The upper arm of a robot joins two parallel joints 315 mm apart, and hides the cables that run from one to the other. Take z from the shoulder axis towards the elbow, y along the axes, and x to make a right-handed set.

The shoulder's output face is at y = 84: pilot 40 mm, eight M6 on a 76 mm circle, a 6 mm dowel. The elbow's is at y = 76: pilot 32 mm, eight M5 on a 58 mm circle, a 5 mm dowel. Both joints lie on the −y side, and their screws are driven from +y. On both circles the screws stand in pairs, 15° to each side of the x and z directions, and the dowel lies on the same circle between one pair: at +x on the shoulder, at −x on the elbow. Each hub also carries a stop lug on its joint side, facing the other hub: four M4 at 9° spacing on a 103.5 mm circle at the shoulder, three at 11° on an 87 mm circle at the elbow. Peak torques are 233 and 110 N m. The robot is built 100 times a year; tools may cost €5,000.

Cables inside and screws from outside call for a hollow beam with an opening over each hub. A mill can't reach the closed cavity between them, so the link is sand cast in A356 over one core, with 5 mm walls. Patterns for 100 a year should fit the tool budget, and the outer faces are crowned for draft. The outer face's edges are rounded to 8 mm, and the core's corners behind them to 3 mm, which keeps the wall at 5 mm round the edge; sharp corners on the core would thin it to 3.8 mm there.

The hubs are machined in one set-up from each side, which keeps the two axes parallel. Their floors are 12 mm thick at the shoulder and 9 mm at the elbow. Openings of 90 and 72 mm let a key reach every output screw, and four M3 threads in each floor take a cover.

At the shoulder, 233 N m on eight M6 at 38 mm radius is 770 N a screw, which friction under a normal preload holds. The hubs have outside radii of 57 and 51 mm, and the flanks run straight between them. The elbow hub's wall has a slot of 26 × 8 mm on +x, on the side towards the shoulder.

The part in build123d (millimetres):

```python
"""Upper link."""

import math
from functools import cache
from typing import NamedTuple
from build123d import *

UPPER_ARM = 315
SHOULDER_FACE = 84
ELBOW_FACE = 76
LINK_HUB_R, LINK_OUTER, LINK_INNER = (57, 51), ((-70, 120), (238, 188), (380, 116)), ((-5, 75), (225, 124), (320, 84))  # (z, y) of the faces
LINK_FLAT, LINK_FLANK, LINK_KNEE_R, LINK_EDGE_R, CAST_WALL = 20, 55, 90, 8, 5
LINK_SLOT = (8, 26, 100, -34)  # width, length, y, z from the elbow
DRIVE_BOARD_POST = 8
OUTPUT_ANGLES = (15, 75, 105, 165, 195, 255, 285, 345)
PILLAR_ANGLES = (45, 135, 225, 315)
READER_H = 1.5
READ_GAP = 0.8
RING_T = 1.8
HUB_LIP = (0.8, 1.2)
FLOAT = 0.3
CLIP_PLAY = 0.15
NOSE_FLAT = 1
FIT = 0.04
PRESS = 0.01
DOWEL_PLAY = 0.1
PLATE_T = 2
PLATE_IN = 3
PLATE_OUT = 4
OVERRUN = 3
STOP_PAD = (7, 2, 8)


class DriveBoard(NamedTuple):
    """One size of drive board."""
    name: str
    d: float
    flat: float  # where it is cut back for the outer plug
    phases: tuple  # x and pitch of the plated holes for the motor's leads
    ties: int

    @property
    def phase_spots(self):
        return [(self.phases[0], k * self.phases[1]) for k in (1, 0, -1)]


LARGE_BOARD = DriveBoard("Large drive board", 75, 0, (31, 5), 2)


class Clip(NamedTuple):
    """A shaft circlip to DIN 471, and its groove."""
    d: int
    t: float
    groove: tuple  # diameter, width, and the collar between it and the shaft's end
    lug: float  # height of the lugs, across the ring
    back: float  # the ring's width opposite the gap
    hole: float  # for the pliers
    grams: float

    @property
    def room(self):
        """The radius that it needs to be spread."""
        return round(self.groove[0] / 2 + self.lug + 1.2, 1)

    @property
    def depth(self):
        """From the shaft's end to what it holds."""
        return self.groove[2] + self.t + CLIP_PLAY


CLIPS = {clip.d: clip for clip in (Clip(16, 1, (15.2, 1.1, 1.2), 3.7, 2.2, 1.7, 0.7), Clip(20, 1.2, (19, 1.3, 1.5), 4, 2.6, 2, 1.3),
                                   Clip(24, 1.2, (22.9, 1.3, 1.7), 4.4, 3, 2, 1.8), Clip(28, 1.5, (26.6, 1.6, 2.1), 4.7, 3.2, 2, 2.9))}


class Drive(NamedTuple):
    """One size of joint cartridge. Its output face is z = 0."""
    size: int
    ratio: int
    pitch_d: float
    length: float  # of the reducer
    body_d: float
    flange: tuple  # diameter, thickness, bolt circle, screws, thread, screw length
    output: tuple  # diameter, thickness, bolt circle, thread, screw length, pilot
    seat_t: float  # the motor housing's flange
    barrel_d: float
    motor: tuple  # outside, stack, length over the windings, air gap diameter, rotor bore, rim
    bearing: tuple
    shaft_bore: float
    tube: tuple
    brake: tuple  # diameter, length, bolt circle
    lead_r: float
    card: DriveBoard
    clip: Clip  # on the shaft's nose, in front of the wave generator
    tube_bearing: tuple
    own_screws: tuple  # the three M3 that hold the cartridge together: their angle to each side of the first, and their length

    @property
    def joint_face(self):
        """The motor housing's front."""
        return -self.length - PLATE_T

    @property
    def seat(self):
        return self.joint_face - self.seat_t

    @property
    def own_heads(self):
        return self.seat + 0.5 + self.own_screws[1]

    @property
    def stack_top(self):
        return -self.length - PLATE_IN - 1 - (self.motor[2] - self.motor[1]) / 2

    @property
    def floor(self):
        return -self.length - PLATE_IN - 2 - self.motor[2]

    @property
    def back(self):
        return self.floor - self.bearing[2]

    @property
    def brake_back(self):
        return self.back - self.brake[1]

    @property
    def board(self):
        return self.brake_back - DRIVE_BOARD_POST

    @property
    def track(self):
        """The face of both encoder rings."""
        return self.board + READER_H + READ_GAP

    @property
    def hub_back(self):
        return self.track + RING_T + 2 * FLOAT

    @property
    def tube_bearing_z(self):
        return self.hub_back + HUB_LIP[1]

    @property
    def shaft_end(self):
        return self.tube_bearing_z + self.tube_bearing[2] + FLOAT

    @property
    def tube_end(self):
        return self.track + READ_GAP

    @property
    def journal_d(self):
        return self.tube_bearing[0] - PRESS

    @property
    def plate_d(self):
        return self.motor[0] + 2

    @property
    def seat_d(self):
        return self.bearing[0] + PRESS

    @property
    def nose_d(self):
        return self.clip.d + PRESS

    @property
    def nose_flat(self):
        return self.clip.d / 2 - NOSE_FLAT

    @property
    def stub_d(self):
        return self.bearing[0] - 0.5

    @property
    def flat(self):
        return self.stub_d / 2 - 0.6

    @property
    def wave(self):
        """Front and back of the wave generator."""
        return PLATE_OUT + self.bearing[2] + 3 - self.length, PLATE_OUT + 0.5 - self.length

    @property
    def grip(self):
        """The thickness that the output screws pass through."""
        return {6: 12, 5: 9, 3: 7}[self.output[3]]


class Stop(NamedTuple):
    """The end stops of a pitch axis: a lug on the link meets the padded ends of a sector on the reducer's flange."""
    drive: Drive
    swing: float  # the axis's range, each way
    height: float
    lug: tuple  # half angle, height, outer radius
    screw_l: int  # of the flange screws that also hold the sector
    lug_fixing: tuple = (0, 0, 0)  # screws, degrees between them, their length

    @property
    def lug_screws(self):
        count, pitch, _ = self.lug_fixing
        return on_circle(self.radii[0] + self.lug[2], [90 + (k - (count - 1) / 2) * pitch for k in range(count)])

    @property
    def half(self):
        return 180 - self.swing - OVERRUN - self.lug[0] - round(math.degrees(2 * STOP_PAD[1] / self.drive.flange[2]), 1)

    @property
    def radii(self):
        return self.drive.body_d / 2 + 0.5, self.drive.flange[2] - self.drive.body_d / 2 - 0.5

    @property
    def screws(self):
        return [p for p in flange_spots(self.drive) if abs(math.degrees(math.atan2(p[1], p[0])) % 360 - 270) < self.half]


LARGE = Drive(32, 120, 81, 46, 95, (114, 12, 104, 12, 4, 30), (88, 11, 76, 6, 20, 40), 5, 93, (85, 23, 34, 63, 51, 2.2), (30, 42, 7), 22.5, (21, 18), (78, 16, 68), 35, LARGE_BOARD,
              CLIPS[28], (20, 27, 4), (120, 12))
MEDIUM = Drive(25, 100, 63, 40, 78, (96, 10, 87, 16, 4, 25), (70, 10, 58, 5, 16, 32), 4, 77, (70, 10, 20, 51, 40, 2), (25, 37, 7), 19.5, (18, 15), (64, 14, 56), 29, LARGE_BOARD,
               CLIPS[24], (17, 23, 4), (112.5, 12))
SHOULDER_STOP = Stop(LARGE, 105, 25, (18.5, 18, 55.5), 55, (4, 9, 25))
ELBOW_STOP = Stop(MEDIUM, 140, 25, (17, 13, 47.5), 55, (3, 11, 20))
PITCH = {2.5: 0.45, 3: 0.5, 4: 0.7, 5: 0.8, 6: 1, 8: 1.25, 10: 1.5}
CLEAR = {2.5: 2.7, 3: 3.4, 4: 4.5, 5: 5.5, 6: 6.6, 8: 9, 10: 11}
HANGING = (Align.CENTER, Align.CENTER, Align.MAX)


def outline(points, plane=Plane.XY):
    """A closed sketch through (x, y) or (x, y, r): r rounds that corner, and a negative r chamfers it."""
    spots, corners = [Vector(p[0], p[1]) for p in points], []
    for k, here in enumerate(spots):
        r = points[k][2] if len(points[k]) > 2 else 0
        back, on = (spots[k - 1] - here).normalized(), (spots[(k + 1) % len(spots)] - here).normalized()
        half = math.radians(back.get_angle(on)) / 2
        cut = r / math.tan(half) if r > 0 else -r
        crown = here + (back + on).normalized() * (r / math.sin(half) - r) if r > 0 else None
        corners.append((here + back * cut, crown, here + on * cut))
    edges = []
    for (start, crown, end), following in zip(corners, corners[1:] + corners[:1]):
        if crown is not None:
            edges.append(Edge.make_three_point_arc(start, crown, end))
        elif (end - start).length > 1e-6:
            edges.append(Edge.make_line(start, end))
        if (following[0] - end).length > 1e-6:
            edges.append(Edge.make_line(end, following[0]))
    face = Face(Wire(edges))
    return plane * (face if face.normal_at().Z > 0 else -face)


def on_circle(d, angles):
    return [(d / 2 * math.cos(math.radians(a)), d / 2 * math.sin(math.radians(a))) for a in angles]


def facing(at, way, across=None):
    """A place whose z points that way."""
    return Plane(at, across or ((0, 1, 0) if way[0] else (1, 0, 0)), way).location


def holes(points, d, depth=None, at=Location()):
    """Holes into the face at that place: right through, or so deep."""
    with Locations(*(at * Pos(*p) for p in points)):
        Cylinder(d / 2, depth, align=HANGING, mode=Mode.SUBTRACT) if depth else Hole(d / 2)


def tapped(points, d, depth, at=Location()):
    """Blind threads, drilled three pitches deeper."""
    holes(points, d, depth, at)
    holes(points, round(d - PITCH[d], 1), depth + 3 * PITCH[d], at)


def flange_spots(s):
    return on_circle(s.flange[2], [(k + 0.5) * 360 / s.flange[3] for k in range(s.flange[3])])


def output_spots(s):
    return on_circle(s.output[2], OUTPUT_ANGLES)


def dowel_spot(s):
    return [(-s.output[2] / 2, 0)]


def lead_in(d, at, size=0.5):
    with Locations(at):
        Cone(d / 2, d / 2 + size, size, align=HANGING, mode=Mode.SUBTRACT)


def bolted_to(s, at):
    """The pilot bore, screw holes and dowel hole by which a link sits on an output face."""
    into = at * Rot(180, 0, 0)
    holes([(0, 0)], s.output[5] + FIT, s.grip, into)
    lead_in(s.output[5] + FIT, into)
    holes(output_spots(s), CLEAR[s.output[3]], s.grip, into)
    holes(dowel_spot(s), s.output[3] + DOWEL_PLAY, s.grip, into)


SHOULDER_AT = facing((0, SHOULDER_FACE, 0), (0, 1, 0), (-1, 0, 0))
ELBOW_AT = facing((0, ELBOW_FACE, 0), (0, 1, 0))


def ridge(y, flat, flank, z, r=8):
    """A section across z whose face toward -y has a flat and two flanks; the flat is crowned for draft."""
    back = y + (70 - flat) * math.tan(math.radians(flank))
    return outline([(0, y - 0.5), (flat, y, r), (70, back), (70, 300), (-70, 300), (-70, back), (-flat, y, r)], Plane.XY.offset(z))


@cache
def link_envelope(inset=0):
    """The upper link seen along its axes and from the side, before its inner face is hollowed; the outer face is crowned for draft."""
    (r0, r1), lean = (r - inset for r in LINK_HUB_R), math.asin((LINK_HUB_R[0] - LINK_HUB_R[1]) / UPPER_ARM)
    c, s = math.cos(lean), math.sin(lean)
    (z0, y0), (z1, y1), (z2, y2) = LINK_OUTER
    f0, f1 = (SHOULDER_FACE + LARGE.grip, ELBOW_FACE + MEDIUM.grip) if inset else (SHOULDER_FACE, ELBOW_FACE)
    with BuildPart() as envelope:
        with BuildSketch(Plane.XZ):
            with BuildLine():
                ThreePointArc((-r0 * c, r0 * s), (0, -r0), (r0 * c, r0 * s))
                ThreePointArc((r1 * c, UPPER_ARM + r1 * s), (0, UPPER_ARM + r1), (-r1 * c, UPPER_ARM + r1 * s))
                for side in (-1, 1):
                    Line((side * r0 * c, r0 * s), (side * r1 * c, UPPER_ARM + r1 * s))
            make_face()
        extrude(amount=-200)
        sides = [outline([(f0, z0), (y0 - inset - drop, z0), (y1 - inset * 1.05 - drop, z1, LINK_KNEE_R), (y2 - inset * 1.1 - drop, z2), (f1, z2), (f1, 200), (f0, 100)], Plane.YZ.offset(x))
                 for x, drop in ((-60, 1.6), (0, 0), (60, 1.6))]
        loft(sides, ruled=True, mode=Mode.INTERSECT)
        # The room's edges are rounded about the same centres as the skin's, so that the wall keeps its thickness
        fillet([e for e in envelope.edges() if min(v.Y for v in e.vertices()) > 100 and abs(e.position_at(0.5).X) > 1 and not
                (e.geom_type != GeomType.CIRCLE and abs(e.tangent_at(0.5).X) > 0.99 and min(abs(v.X) for v in e.vertices()) < 1 and 100 < e.position_at(0.5).Z < 280)], LINK_EDGE_R - inset)
    return envelope.part


@cache
def link_body(inset=0):
    """The upper link's outside; with an inset, the room inside."""
    with BuildPart() as hollow:
        with BuildSketch(Plane.XZ):
            with Locations((0, UPPER_ARM / 2)):
                Rectangle(130, UPPER_ARM - 12)
            Circle(LINK_HUB_R[0] - inset, mode=Mode.SUBTRACT)
            with Locations((0, UPPER_ARM)):
                Circle(LINK_HUB_R[1] - inset, mode=Mode.SUBTRACT)
        extrude(amount=-200)
        loft([ridge(y + inset * 1.05, LINK_FLAT - inset * 0.55, LINK_FLANK, z) for z, y in LINK_INNER], ruled=True, mode=Mode.SUBTRACT)
    with BuildPart() as body:
        add(link_envelope(inset))
        add(hollow.part, mode=Mode.SUBTRACT)
    return body.part


LINK_HUBS = ((LARGE, SHOULDER_AT), (MEDIUM, Pos(0, 0, UPPER_ARM) * ELBOW_AT))


def opening(s):
    """The diameter of the opening through which a link's output screws are reached."""
    return s.output[0] + 2


@cache
def make_upper_link():
    with BuildPart() as link:
        add(link_body())
        add(link_body(CAST_WALL), mode=Mode.SUBTRACT)
        for s, at in LINK_HUBS:
            holes([(0, 0)], opening(s), 120, at * Pos(0, 0, s.grip + 120))
            bolted_to(s, at)
            holes(on_circle(s.output[2], PILLAR_ANGLES), 3, s.grip, at * Pos(0, 0, s.grip))
        tapped([(x, -y) for x, y in SHOULDER_STOP.lug_screws], 4, 8.5, SHOULDER_AT * Rot(180, 0, 0))  # for the stop lugs
        holes(ELBOW_STOP.lug_screws, 4, MEDIUM.grip, LINK_HUBS[1][1] * Pos(0, 0, MEDIUM.grip))
        with BuildSketch(Plane.YZ.offset(20)):  # the slot in the elbow hub's wall, on +x and below the axis
            with Locations((LINK_SLOT[2], UPPER_ARM + LINK_SLOT[3])):
                SlotOverall(LINK_SLOT[1], LINK_SLOT[0])
        extrude(amount=40, mode=Mode.SUBTRACT)
    return link.part


result = make_upper_link()
```
